A driven axle leaves its bearing housing through this cover, which must keep the grease in and the dirt out. Measure from the housing's outer face.

The housing bore is 160 mm. The bearing's outer ring lies 10 mm inside and has to float 5 mm toward you, so it needs that room. A spacer 110 mm across turns with the axle, at 20 rpm, and a 110 × 140 × 12 lip seal runs on it. Eight M12 × 35 bolts enter the housing on a 240 mm circle, into threads 24 mm deep. A torque arm passes 40 mm from the face; the heads of its M12 bolts, on a 158 mm circle about the axle, stand 7.5 mm nearer. Fresh grease comes from an M6 nipple that must be reachable from the side, as the arm hides the front. The surroundings are dusty, with some water. Twenty a year.

The cover does three jobs: it centres the seal, limits the bearing's float and leads grease in. At twenty a year I cut a ring from S355 plate and turn it, so that spigot and seal seat share one axis.

The spigot is 159.9 mm across and 4.8 mm deep, which leaves the bearing its 5 mm. The flange is 280 mm across and 15 mm thick, so an M12 × 35 bolt gets 20 mm of thread. A 180 mm hub rises to 25 mm and holds the seal in a 140 mm seat, 12 mm deep. That stays 15 mm clear of the arm and 7.5 mm clear of its bolt heads.

Grease enters at the rim, through a 5 mm way that runs inward between two bolt holes. It opens into the hollow between bearing and seal. The outer 10 mm are tapped M6 for the nipple.

CAD program (build123d, mm):

```python
"""Open cover. Its hub holds the seal; a way from the rim leads grease in behind it."""

import math
from build123d import *

BEARING_OD = 160
SEAL_D = 110
SEAL_OD = 140
SEAL_W = 12
COVER_D, COVER_T, COVER_PCD = 280, 15, 240
COVER_SPIGOT, COVER_HUB_D, COVER_HUB, GREASE_ANGLE, GREASE_Z = 4.8, 180, 25, 22.5, 7
SPIGOT_PLAY = 0.1
PITCH = {3: 0.5, 4: 0.7, 5: 0.8, 6: 1, 8: 1.25, 10: 1.5, 12: 1.75, 16: 2, 20: 2.5, 24: 3, 30: 3.5}  # ISO 261 coarse
CLEAR = {3: 3.4, 4: 4.5, 5: 5.5, 6: 6.6, 8: 9, 10: 11, 12: 13.5, 16: 17.5, 20: 22, 24: 26, 30: 33}  # ISO 273 medium
UP, DOWN, RIGHT, LEFT, BACK, FRONT = (0, 0, 1), (0, 0, -1), (1, 0, 0), (-1, 0, 0), (0, 1, 0), (0, -1, 0)
HANGING = (Align.CENTER, Align.CENTER, Align.MAX)


def at(x=0, y=0, z=0, up=UP):
    """A place whose z points up that way; on a wall its y is upright."""
    along = {UP: RIGHT, DOWN: RIGHT, FRONT: RIGHT, BACK: LEFT, RIGHT: BACK, LEFT: FRONT}[up]
    return Plane((x, y, z), x_dir=along, z_dir=up).location


def polar(r, angle):
    return r * math.cos(math.radians(angle)), r * math.sin(math.radians(angle))


def bolt_circle(d, count, start=0, centre=(0, 0)):
    return [(centre[0] + x, centre[1] + y) for x, y in (polar(d / 2, start + k * 360 / count) for k in range(count))]


def section(*corners):
    """Half of a round piece, as (diameter, z); a third number at a corner chamfers it."""
    with BuildSketch(Plane.XZ) as sketch:
        with BuildLine():
            Polyline([(c[0] / 2, c[1]) for c in corners], close=True)
        make_face()
        for d, z, size in (c for c in corners if len(c) == 3):
            chamfer(sketch.vertices().sort_by_distance((d / 2, z, 0))[0], size)
    return sketch.sketch


def holes(d, spots=((0, 0),)):
    with Locations(*spots):
        Hole(d / 2)


def bores(d, depth, places):
    with Locations(*places):
        Cylinder(d / 2, depth, align=HANGING, mode=Mode.SUBTRACT)


def cover_rim():
    return [(BEARING_OD - 16, -COVER_SPIGOT), (BEARING_OD - SPIGOT_PLAY, -COVER_SPIGOT, 1), (BEARING_OD - SPIGOT_PLAY, 0), (COVER_D, 0, 0.5), (COVER_D, COVER_T, 1.5)]


def grease_way():
    return Rot(0, 0, GREASE_ANGLE) * at(COVER_D / 2, 0, GREASE_Z, RIGHT)


floor = COVER_HUB - SEAL_W
with BuildPart() as cover:
    revolve(section((SEAL_D + 10, floor), (SEAL_D + 10, floor - 2), (BEARING_OD - 16, floor - 2), *cover_rim(), (COVER_HUB_D, COVER_T), (COVER_HUB_D, COVER_HUB, 1),
                    (SEAL_OD, COVER_HUB, 1), (SEAL_OD, floor)), Axis.Z)
    holes(CLEAR[12], bolt_circle(COVER_PCD, 8))
    bores(6 - PITCH[6], (COVER_D - SEAL_D) / 2, [grease_way()])
    bores(6, 10, [grease_way()])

result = cover.part
```
